Background: a robot's rear axle swings about a vertical pin, and the axle's cable has to pass from the wet side to the dry hull along that same axis. Design the pin. Heights are from the underside of its fixed housing.

- Lip seal for a 20 mm shaft, at 0 to 7 mm.
- Two bearings, 15 × 32 × 9 mm, at 11.5 to 20.5 and 25.5 to 34.5 mm. The upper end is held by a circlip.
- Angle sensor ring: 15 mm bore, at 40 to 58 mm, slid on last and held by set screws.
- Below, a 4.76 mm plate with a 14 mm centre hole and four 4.5 mm holes on a 26 mm circle. Its top lies at −8 mm.
- Cable: 5.8 mm, with push-in grommets for a 9 mm hole at both ends.
- Load: 20 N·m of bending and 115 N upward.
- Rain and mud below. One to a robot, 100 a year.

The cable decides that the pin is hollow, with a 9 mm bore from end to end. Its weakest loaded section is then at the lower bearing, 15 mm outside and 9 mm inside, with a section modulus of 288 mm³. 20 N·m gives 69 MPa, which 303 stainless carries easily, and the seal needs a surface that does not rust.

The diameters fall towards the top, so everything slides on from there: 20 mm for the seal, 15.01 mm to press into the bearings, a circlip groove at 34.5 mm, and 14.98 mm for the sensor ring. They are turned in one chucking, so the ring runs true.

At the bottom a 34 mm flange, 6.5 mm thick, has four M4 threads for the plate, and a 13.95 mm spigot centres it. The flange stays 1.4 mm below the housing.

CAD program (CadQuery, mm):

```python
"""Kingpin."""

import math
import cadquery as cq

WHEEL_R = 88
ROLL_LIMIT = 12
THICK_PLATE = 4.76
BRIDGE_Z = 163
TUBE_D = 50.8
ROLL_Z = 36
BUSH_HOLE = 9
BUFFER_H = 20
BUFFER_CROWN = 20
BUFFER_X = 22
BUFFER_SHIM = 1
YOKE_UNDER = ROLL_Z + (TUBE_D / 2 + BUFFER_CROWN - ROLL_Z) / math.cos(math.radians(ROLL_LIMIT)) + BUFFER_X * math.tan(math.radians(ROLL_LIMIT)) - BUFFER_CROWN + BUFFER_H + BUFFER_SHIM
YOKE_SCREWS = (26, 4, 45)  # bolt circle, count, start angle
PIVOT_FLANGE = 11
PIVOT_Z = BRIDGE_Z - PIVOT_FLANGE
PIVOT_BEARING_Z = (11.5, 25.5)
PIVOT_BEARING_END = 34.5
KINGPIN_TOP = 59
KINGPIN_FOOT = WHEEL_R + YOKE_UNDER + THICK_PLATE - PIVOT_Z
KINGPIN_GROOVE = (14.3, PIVOT_BEARING_END, PIVOT_BEARING_END + 1.1)
KINGPIN_FLANGE, KINGPIN_END = -1.4, KINGPIN_FOOT - 4
KINGPIN_OUT = [(13, KINGPIN_END), (13.95, KINGPIN_END + 0.5), (13.95, KINGPIN_FOOT), (34, KINGPIN_FOOT), (34, KINGPIN_FLANGE), (20, KINGPIN_FLANGE), (20, PIVOT_BEARING_Z[0] - 2), (18.6, PIVOT_BEARING_Z[0]),
               (15.01, PIVOT_BEARING_Z[0]), (15.01, 37), (14.98, 37.5), (14.98, KINGPIN_TOP - 0.5), (14, KINGPIN_TOP)]
KINGPIN_IN = [(BUSH_HOLE + 1, KINGPIN_END), (BUSH_HOLE, KINGPIN_END + 0.5), (BUSH_HOLE, KINGPIN_TOP)]

# Outlines are (diameter, z)
pin = (
    cq.Workplane("XZ")
    .polyline([(d / 2, z) for d, z in [*KINGPIN_OUT, *reversed(KINGPIN_IN)]])
    .close()
    .revolve(360, (0, 0), (0, 1))
)

groove_d, groove_from, groove_to = KINGPIN_GROOVE
groove = (
    cq.Workplane("XY", origin=(0, 0, groove_from))
    .circle(groove_d)
    .circle(groove_d / 2)
    .extrude(groove_to - groove_from)
)

pcd, count, start = YOKE_SCREWS
screw_holes = (
    cq.Workplane("XY", origin=(0, 0, KINGPIN_FOOT))
    .polarArray(pcd / 2, start, 360, count)
    .circle(4 / 2)
    .extrude(KINGPIN_FLANGE - KINGPIN_FOOT)
)

result = pin.cut(groove).cut(screw_holes)
```
